The soft end of a prosthetic finger: it must grip a glass or a pen, and be replaceable by hand when worn. Measure from the outer finger joint, x to the tip, z to the back of the finger.

- It fits on an aluminium tongue, x 13.6 to 27, 8 mm wide and 4.8 high, centred on z 0, with 2 mm rounded corners at its end.
- The tongue stands out of a wall 17.3 mm wide, z -2.4 to 4.2, with its front at x 13.6. A 1.3 mm fillet fills the corner above the tongue.
- The tongue's top has a round groove across it at x 23.4, 0.8 mm deep, 1.7 mm radius.
- The finger's overall length is reached at x 41.
- Neighbouring fingers stand 19.4 mm apart and must not rub.
- In a fist, the edge of the finger's first segment comes to x 14.2, z -5.4.
- Pressing force is 8 N with the finger open and 19 N in a fist, with up to 37 N in a knock.
- No glue. 600 a year.

Grip and easy replacement both point to a soft cap that is stretched on. I mould it in silicone, which clings to smooth things and stands sweat and washing.

The pocket is 0.2 mm smaller than the tongue on each of its four long sides, so the cap grips it. A moulded rib snaps into the tongue's groove and stops it pulling off. No glue is needed, and a thumb can peel it away.

Outside it is 17.2 mm wide at the root and narrows toward the tip, which leaves over 2 mm to the next finger. Under the tongue lies about 5.5 mm of rubber, more than on top, because the pad does the pressing. Ahead of the tongue the last 14 mm is a solid dome. A slanted flat on its back suggests the nail.

The lower rear corner is cut off at a slant. In a fist the first segment's edge comes there, and the cut clears it by about 0.8 mm.

The part in FreeCAD (millimetres):

```python
"""Fingertip."""

import math

import FreeCAD as App
import Part
from FreeCAD import Vector

CUTTER_R = 1.7  # radius of the tongue's groove, and of the rib that fills it
TIP_L = 41
TIP_WEB = 13.6
STRETCH = 0.2  # rubber is moulded this much under what it grips, a side
RIB_DEPTH = 0.8
TIP_RIB_X = 23.4
CORE_END, CORE_HALF, CORE_H, CORE_ROOT = 27, 4, 2.4, 1.3  # the tongue inside the rubber: its end, half width, half height, and the fillet at its root
TIP_ROWS = [(TIP_WEB, -8.6, 8.6, -7.6, 6.4, 2.8), (19, -8.2, 8.2, -7.8, 6.4, 2.6), (23, -7.8, 7.8, -7.8, 6.2, 2.4), (TIP_L, -7.6, 7.6, -7.6, 6, 2.3)]
TIP_DOME, TIP_HEEL, TIP_NAIL = 14, [(TIP_WEB - 1, -2.4), (19, -9.5), (TIP_WEB - 1, -9.5)], [(27, 8), (30.5, 4.2, 4), (45, 1.4), (45, 8)]


def sind(angle):
    return math.sin(math.radians(angle))


def cosd(angle):
    return math.cos(math.radians(angle))


def across(corners, y0, y1):
    """A side view (x, z), drawn from y0 to y1; a third number rounds its corner."""
    points = [Vector(corner[0], y0, corner[1]) for corner in corners]
    solid = Part.Face(Part.makePolygon(points + points[:1])).extrude(Vector(0, y1 - y0, 0))
    for u, v, radius in (corner for corner in corners if len(corner) > 2):
        middle = Vector(u, (y0 + y1) / 2, v)
        solid = solid.makeFillet(radius, [e for e in solid.Edges if e.CenterOfMass.distanceToPoint(middle) < 1e-4])
    return solid


def rib_groove(x, z):
    """A round groove across the top face at z."""
    return Part.makeCylinder(CUTTER_R, 20, Vector(x, -10, z + CUTTER_R - RIB_DEPTH), Vector(0, 1, 0))


def spline(points, start, end):
    """A cubic through points at even parameters, with the given derivatives at its ends."""
    n = len(points) - 1
    diagonal = [2.0] + [4.0] * (n - 1) + [2.0]
    sides = [(points[1] - points[0] - start) * 6]
    sides += [(a - b * 2 + c) * 6 for a, b, c in zip(points, points[1:], points[2:])]
    sides.append((end - points[n] + points[n - 1]) * 6)
    for i in range(1, n + 1):
        w = 1 / diagonal[i - 1]
        diagonal[i] -= w
        sides[i] = sides[i] - sides[i - 1] * w
    bends = [sides[n] * (1 / diagonal[n])]  # second derivatives at the points
    for i in reversed(range(n)):
        bends = [(sides[i] - bends[0]) * (1 / diagonal[i])] + bends
    poles = [points[0], points[0] + start * (1 / 3)]
    poles += [points[i] - bends[i] * (1 / 6) for i in range(1, n)]
    poles += [points[n] - end * (1 / 3), points[n]]
    curve = Part.BSplineCurve()
    curve.buildFromPolesMultsKnots(poles, [4] + [1] * (n - 1) + [4], [float(i) for i in range(n + 1)], False, 3)
    return curve.toShape()


def section(x, y0, y1, z0, z1, n):
    """The outline across X at x. n: 2 is an ellipse, 6 nearly square."""
    y, z, half, edges = (y0 + y1) / 2, (z0 + z1) / 2, (y1 - y0) / 2, []
    for high, side in ((z1 - z, 1), (z0 - z, -1)):
        fine = []
        for k in range(401):
            wide = side * half * math.copysign(abs(cosd(0.45 * k)) ** (2 / n), cosd(0.45 * k))
            fine.append(Vector(x, y + wide, z + high * (abs(sind(0.45 * k)) ** (2 / n) if 0 < k < 400 else 0)))
        run = [0]
        for a, b in zip(fine, fine[1:]):
            run.append(run[-1] + (b - a).Length)
        points = [fine[0]]
        for k in range(1, 12):
            s = run[-1] * k / 12
            i = max(j for j in range(400) if run[j] <= s)
            points.append(fine[i] + (fine[i + 1] - fine[i]) * ((s - run[i]) / (run[i + 1] - run[i])))
        points.append(fine[-1])
        ways = [Vector(0, 0, math.copysign(run[-1] / 12, way * high)) for way in (1, -1)]
        edges.append(spline(points, *ways))
    return Part.Wire(edges)


def closing(row, depth):
    """Rows that close an end over depth with a dome."""
    x, y0, y1, z0, z1, n = row
    y, z, rows = (y0 + y1) / 2, (z0 + z1) / 2, []
    for f in (0.12, 0.2, 0.3, 0.4, 0.5, 0.6, 0.7, 0.8, 0.87, 0.93, 0.97, 0.99, 1):
        rows.append((x + depth * (1 - math.sqrt(1 - f * f)), y + (y0 - y) * f, y + (y1 - y) * f, z + (z0 - z) * f, z + (z1 - z) * f, n))
    return rows


def even(rows, count):
    """Rows at even steps, on curves that pass through the given ones and never overshoot them."""
    steps = [math.hypot(b[0] - a[0], max(abs(v - u) for u, v in zip(a[1:5], b[1:5]))) for a, b in zip(rows, rows[1:])]
    rates = [[(v - u) / h for u, v in zip(a, b)] for a, b, h in zip(rows, rows[1:], steps)]
    slopes = [rates[0], *([2 * p * q / (p + q) if p * q > 0 else 0 for p, q in zip(a, b)] for a, b in zip(rates, rates[1:])), rates[-1]]
    out = []
    for i in range(count):
        s, k = i * sum(steps) / (count - 1), 0
        while k < len(steps) - 1 and s > steps[k]:
            s, k = s - steps[k], k + 1
        t, h = s / steps[k], steps[k]
        out.append([(1 + 2 * t) * (1 - t) ** 2 * a + t * (1 - t) ** 2 * h * p + t * t * (3 - 2 * t) * b + t * t * (t - 1) * h * q for a, b, p, q in zip(rows[k], rows[k + 1], slopes[k], slopes[k + 1])])
    return out


def lofted(rows, dome, count=20):
    """A smooth solid along X, with a dome at its end."""
    rows = rows[:-1] + closing(rows[-1], -dome)[::-1]
    return Part.makeLoft([section(*row) for row in even(rows, count)], True, False, False, 8)


def fingertip_skin():
    skin = lofted(TIP_ROWS, TIP_DOME)
    for cut in (TIP_HEEL, TIP_NAIL):
        skin = skin.cut(across(cut, -10, 10))
    return skin


def fingertip_room():
    high, mouth = CORE_H - STRETCH, CORE_H + CORE_ROOT
    room = across([(TIP_WEB - 5, -high), (CORE_END, -high, 2), (CORE_END, high, 2), (TIP_WEB + CORE_ROOT, high), (TIP_WEB, mouth), (TIP_WEB - 5, mouth)], STRETCH - CORE_HALF, CORE_HALF - STRETCH)
    return room.cut(rib_groove(TIP_RIB_X, CORE_H))


result = fingertip_skin().cut(fingertip_room())
Part.show(result)
```
